To aim a solder needle, its arm has to slide sideways and swing about a horizontal axis; this part is that axis. Taking the outer face of the fixed clamp as zero, the clamp's 6.1 mm bore runs from 0 to 11 mm, and the arm's 6.1 mm eye normally sits from 22.5 to 29.5 mm and must be free to slide 25 mm further out, each being locked by an M3 set screw. The needle lies 35.5 mm from zero and a jammed wire pushes on it with 2.3 N, among flux fumes near a 350 °C tip; yearly need, 300.

Sliding and swinging on one member calls for a plain round rod: a flat or a groove would fix the angle that the technician has to set. It is 6 mm in diameter to suit both bores.

The length follows from the adjustment. The eye's far edge reaches 29.5 + 25 = 54.5 mm, so 57 mm, with 0.5 mm standing out behind the clamp, covers it with 2 mm over.

The needle's push acts 24.5 mm beyond the clamp's inner face: 2.3 x 24.5 = 56 N mm, or under 3 MPa in 6 mm, and still under 6 MPa with the arm slid 25 mm further out. I use 303 stainless, which turns well and needs no plating that set screws would scratch through. The ends have 0.5 mm chamfers, so the arm slips on without catching.

CAD program (build123d, mm):

```python
"""Cross rod, along z from its end behind the clamp; the clamp's outer face, the brief's zero, is at z = 0.5."""

from build123d import *

ROD_D = 6
CUT = Mode.SUBTRACT


def outline(points, plane=Plane.XY, holes=()):
    """A sketch through corners (x, y) or (x, y, radius), less such holes."""
    with BuildSketch(plane) as sketch:
        for corners, mode in [(points, Mode.ADD), *[(hole, CUT) for hole in holes]]:
            area = sum(a[0] * b[1] - b[0] * a[1] for a, b in zip(corners, corners[1:] + corners[:1]))
            Polygon(*[c[:2] for c in corners[::1 if area > 0 else -1]], align=None, mode=mode)
            for x, y, radius in [c for c in corners if len(c) == 3 and c[2]]:
                fillet(sketch.vertices().sort_by_distance((x, y, 0))[0], radius)
    return sketch.sketch


def turned(profile):
    """A piece of revolution from corners (radius, z)."""
    with BuildPart() as piece:
        revolve(outline(profile, Plane.XZ), Axis.Z)
    return piece.part


d = ROD_D
length = 57

result = turned([(0, 0), (d / 2 - 0.5, 0), (d / 2, 0.5), (d / 2, length - 0.5), (d / 2 - 0.5, length), (0, length)])
```
